The pod is the top housing of a racing quadcopter. It holds camera, video antenna and radio aerials.

Datum: the tops of four 5 mm posts with M3 threads, on a 40 mm square; y is forward.
- Camera: 25 mm square case, 28 mm over its side bosses, with M2 threads 4.5 mm deep. The 17 mm lens reaches 27 mm from the pivot. It tilts from 30 to 60 degrees above level and is held by friction.
- Antenna socket: 6.35 mm thread, 8 mm hexagonal flange inside, 8 mm nut outside. It points back, 28 degrees above level.
- Two 3.1 mm aerial tubes, pushed in by hand, spread in a V to the rear.
- Below, a receiver reaches to 1.6 mm under the datum. Plugs there must stay accessible from the sides.
- Propellers, 127 mm across, are centred 105 mm out on the diagonals; their blades reach to 5 mm under the datum.
- 300 a year.

Sockets and screws in so many directions would need a costly mould, so at 300 a year I print it from PA12 powder. The shell's walls are about 2 mm. Arches on all four sides leave the plugs within reach, and the open underside lets the powder out.

The feet are 8.8 mm across and reach 4.5 mm down round the posts, which so help the screws to take side loads. Their lower ends stay just above the blades, and 8.8 mm outside the discs in plan.

At the pivot 2 mm of nylon lies between screw head and camera, so an M2 x 6 screw gets 4 mm of thread and clamps the tilt. The lens window is a slot that allows just the 30 degrees of swing.

A hexagonal pocket keeps the antenna socket from turning, and a 13 mm recess outside takes a socket wrench. The aerial sockets are reamed to 3.03 mm, and grip the tubes over 2.8 mm.

CAD program (build123d, mm):

```python
"""Pod. Nylon shell on four feet; it carries the camera, the antenna socket and the aerial tubes. Origin in the middle under the feet, 4.5 mm below the posts' tops."""

import math
from build123d import *

ARM = 6  # height of the frame's arms
ARM_Z = 31  # their underside, above the ground
LEAD_IN = 0.3  # chamfer where an aerial tube enters
M3_PRINTED = 3.4
POST_PITCH = 40
PLATE_T = 1.5
POST_L = 28
POST_HOLE = 5.4
ARM_TOP = ARM_Z + ARM
SPACER_Z = ARM_TOP + PLATE_T
POST_TOP = SPACER_Z + POST_L  # above the ground, as is POD_Z, the underside of the feet
POD_Z, POD_WALL = 62, 2
POD_ROWS = (  # z, rear, front, half width, fullness, how far the rear and the front ridges reach toward the feet
    (3, -21, 22, 18.5, 3, 0.99, 0.99), (7, -21.3, 23, 18.3, 3, 0.98, 0.98), (11, -20.8, 26, 17.8, 3, 0.89, 0.93),
    (15, -18.8, 30, 17.2, 2.9, 0.67, 0.77), (19, -15.6, 32.2, 16.7, 2.8, 0.47, 0.56), (24, -11.3, 32.6, 16.2, 2.8, 0.25, 0.3),
    (29, -6.2, 30.8, 15.2, 2.8, 0, 0), (33.5, -0.7, 27.6, 13.3, 2.7, 0, 0), (36.6, 4.6, 24.3, 10.5, 2.5, 0, 0),
    (38.5, 10, 21.6, 6.8, 2.2, 0, 0), (39.2, 14.6, 19.3, 2.6, 2, 0, 0))
POD_ROOM_ROWS = (
    (1, -19, 20, 16.5, 3, 0, 0), (7, -19.2, 21, 16.3, 3, 0, 0), (11, -18.6, 23.5, 15.8, 3, 0, 0),
    (15, -16.4, 27.6, 15.2, 2.9, 0, 0), (19, -13.1, 30.1, 14.8, 2.8, 0, 0), (24, -8.9, 30.6, 14.4, 2.8, 0, 0),
    (29, -3.6, 28.6, 13.3, 2.8, 0, 0), (32.4, 1, 26, 11.7, 2.7, 0, 0), (34.9, 5.5, 23.4, 9.2, 2.5, 0, 0), (36.9, 12, 20.2, 4, 2.1, 0, 0))
RIDGE_R, RIDGE_FLARE, RIDGE_BLEND = 3.9, 16, 12
FOOT_D, FOOT_H, FOOT_ROUND, FOOT_SEAT, FOOT_RECESS = 8.8, 10.4, 1.8, 9.7, 6.2
ARCH_HALF, ARCH_SPRING = 16.8, 1.5
ARCH_REAR, ARCH_SIDE, ARCH_FRONT = 9.4, 8.4, 12.3  # heights of the crowns
PIVOT_Y, PIVOT_Z = 7, 13
TILT_MIN = 30
TILT_MAX = 60
WINDOW_W, WINDOW_SPAN = 18.4, (12, 36)  # lens window, and its distances from the pivot
SILL_D, SILL_AT, SILL_DIP = 18, (0, 34, 23.3), 25  # round cut that leaves a 1 mm land on the window's lower lip
PIVOT_BOSS_D = 9
PIVOT_SEAT_X = 16
PIVOT_RECESS = 6.3
M2_CLEAR = 2.4
AERIAL_AT, AERIAL_SPREAD, AERIAL_RISE = (10.8, -19.4, 14.4), 48, 32
AERIAL_BORE = 1.5
AERIAL_SOCKET, AERIAL_SUNK, AERIAL_GRIP, AERIAL_BOSS = 3.03, 5.5, 2.8, 6.4  # reamed tight on the thinnest tube, for a push by hand
SMA_AT, SMA_RISE = (0, -16.4, 17.6), 28
SMA_HOLE = 6.7
SMA_FLATS = 8
SMA_WALL, SMA_NUT_T, SMA_BOSS = 3.8, 1.6, 17  # depths of the flange's and the nut's seats below SMA_AT, and the boss's diameter
SMA_RECESS = 13  # takes an 8 mm socket wrench, 12.2 across
SMA_FLANGE = 1.8
SMA_L = 11
CAM_SPAN = 28
BOTTOM = (Align.CENTER, Align.CENTER, Align.MIN)


def polar(r, angle):
    return r * math.cos(math.radians(angle)), r * math.sin(math.radians(angle))


def square(pitch):
    return [(x * pitch / 2, y * pitch / 2) for x, y in ((1, -1), (1, 1), (-1, 1), (-1, -1))]


def pod_section(z, rear, front, half, fullness, rear_ridge, front_ridge, count):
    """A full oval, blended with a round-ended ridge toward each foot."""
    middle, flare, points = (rear + front) / 2, math.radians(RIDGE_FLARE), []
    for k in range(count):
        a = math.tau * k / count - math.pi / 2
        radii = [(abs(math.cos(a) / half) ** fullness + abs(math.sin(a) / (front - middle)) ** fullness) ** (-1 / fullness)]
        for foot, share in ((-POST_PITCH / 2, rear_ridge), (POST_PITCH / 2, front_ridge)):
            reach = share * math.hypot(POST_PITCH / 2, foot - middle)
            off = min(abs(math.atan2(math.sin(a), abs(math.cos(a))) - math.atan2(foot - middle, POST_PITCH / 2)), math.pi / 2)
            if reach:
                at_end = off < math.atan2(RIDGE_R * math.cos(flare), reach + RIDGE_R * math.sin(flare))
                radii.append(reach * math.cos(off) + math.sqrt(RIDGE_R ** 2 - (reach * math.sin(off)) ** 2) if at_end else (RIDGE_R + reach * math.sin(flare)) / math.sin(off + flare))
        r = sum(v ** RIDGE_BLEND for v in radii) ** (1 / RIDGE_BLEND)
        points.append(Vector(r * math.cos(a), middle + r * math.sin(a), z))
    return Face(Wire([Edge.make_spline(points, periodic=True, parameters=list(range(count + 1)))]))


def lens_plane(tilt):
    return Plane((0, PIVOT_Y, PIVOT_Z), (-1, 0, 0), (0, *polar(1, tilt)))


def aerial_plane(side):
    level, rise = polar(1, AERIAL_RISE)
    back, out = polar(level, AERIAL_SPREAD)
    return Plane((side * AERIAL_AT[0], *AERIAL_AT[1:]), z_dir=(side * out, -back, rise))


SMA_PLANE = Plane(SMA_AT, (1, 0, 0), (0, *polar(1, 180 - SMA_RISE)))

feet, swing = square(POST_PITCH), math.tan(math.radians(TILT_MAX - TILT_MIN) / 2)
with BuildPart() as room:
    loft([pod_section(*row, 32) for row in POD_ROOM_ROWS])
    for side in (1, -1):  # bosses inside the wall
        with Locations(Plane((side * CAM_SPAN / 2, PIVOT_Y, PIVOT_Z), z_dir=(side, 0, 0))):
            Cylinder(PIVOT_BOSS_D / 2, 3 * POD_WALL, align=BOTTOM, mode=Mode.SUBTRACT)
        with Locations(aerial_plane(side)):
            Cylinder(AERIAL_BOSS / 2, 2 * (AERIAL_SUNK + 1), mode=Mode.SUBTRACT)
    with Locations(SMA_PLANE.offset(-SMA_WALL - SMA_FLANGE)):
        Cylinder(SMA_BOSS / 2, SMA_L, align=BOTTOM, mode=Mode.SUBTRACT)
with BuildPart() as foot:
    Cylinder(FOOT_D / 2, FOOT_H, align=BOTTOM)
    fillet(foot.edges().sort_by(Axis.Z)[-1], FOOT_ROUND)
with BuildPart() as pod:
    loft([pod_section(*row, 72) for row in POD_ROWS])
    add(room.part, mode=Mode.SUBTRACT)
    for plane, crown in ((Plane.XZ, ARCH_REAR), (Plane.XZ.rotated((0, 0, 180)), ARCH_FRONT), (Plane.YZ, ARCH_SIDE), (Plane.YZ.rotated((0, 0, 180)), ARCH_SIDE)):
        with BuildSketch(plane.offset(POST_PITCH / 4)):
            with Locations((0, ARCH_SPRING)):
                Ellipse(ARCH_HALF, crown - ARCH_SPRING)
        extrude(amount=POST_PITCH, dir=plane.z_dir, mode=Mode.SUBTRACT)
    with Locations(*feet):
        add(foot.part)
        Cylinder(POST_HOLE / 2, POST_TOP - POD_Z, align=BOTTOM, mode=Mode.SUBTRACT)
        Cone(POST_HOLE / 2 + 0.4, POST_HOLE / 2, 0.4, align=BOTTOM, mode=Mode.SUBTRACT)
        Cylinder(M3_PRINTED / 2, FOOT_H, align=BOTTOM, mode=Mode.SUBTRACT)
    with Locations(*((x, y, FOOT_SEAT) for x, y in feet)):
        Cylinder(FOOT_RECESS / 2, 2 * FOOT_H, align=BOTTOM, mode=Mode.SUBTRACT)
    for far in WINDOW_SPAN:
        with BuildSketch(lens_plane((TILT_MIN + TILT_MAX) / 2).offset(far)):
            SlotCenterToCenter(2 * far * swing, WINDOW_W, rotation=90)
    loft(ruled=True, mode=Mode.SUBTRACT)
    with Locations(Plane(SILL_AT, (1, 0, 0), (0, *polar(1, -SILL_DIP)))):
        Cylinder(SILL_D / 2, SILL_D, mode=Mode.SUBTRACT)
    for side in (1, -1):
        with Locations(Plane((side * PIVOT_SEAT_X, PIVOT_Y, PIVOT_Z), z_dir=(side, 0, 0))):
            Cylinder(PIVOT_RECESS / 2, 2 * POD_WALL, align=BOTTOM, mode=Mode.SUBTRACT)
            Cylinder(M2_CLEAR / 2, 4 * POD_WALL, mode=Mode.SUBTRACT)
        with Locations(aerial_plane(side).offset(-AERIAL_SUNK)):
            Cylinder(AERIAL_SOCKET / 2, 2 * AERIAL_SUNK, align=BOTTOM, mode=Mode.SUBTRACT)
            Cylinder(AERIAL_BORE / 2, 2 * AERIAL_SUNK, mode=Mode.SUBTRACT)
        with Locations(aerial_plane(side).offset(AERIAL_GRIP - AERIAL_SUNK)):
            Cone(AERIAL_SOCKET / 2, AERIAL_SOCKET / 2 + LEAD_IN, LEAD_IN, align=BOTTOM, mode=Mode.SUBTRACT)
        with Locations(aerial_plane(side).offset(AERIAL_GRIP + LEAD_IN - AERIAL_SUNK)):
            Cylinder(AERIAL_SOCKET / 2 + LEAD_IN, AERIAL_SUNK, align=BOTTOM, mode=Mode.SUBTRACT)
    with Locations(SMA_PLANE.offset(-SMA_NUT_T)):
        Cylinder(SMA_RECESS / 2, SMA_L, align=BOTTOM, mode=Mode.SUBTRACT)
        Cylinder(SMA_HOLE / 2, SMA_L, mode=Mode.SUBTRACT)
    with BuildSketch(SMA_PLANE.offset(-SMA_WALL)):  # keeps the socket from turning
        RegularPolygon(SMA_FLATS / 2 + 0.2, 6, major_radius=False)
    extrude(amount=-2 * SMA_FLANGE, mode=Mode.SUBTRACT)

result = pod.part
```
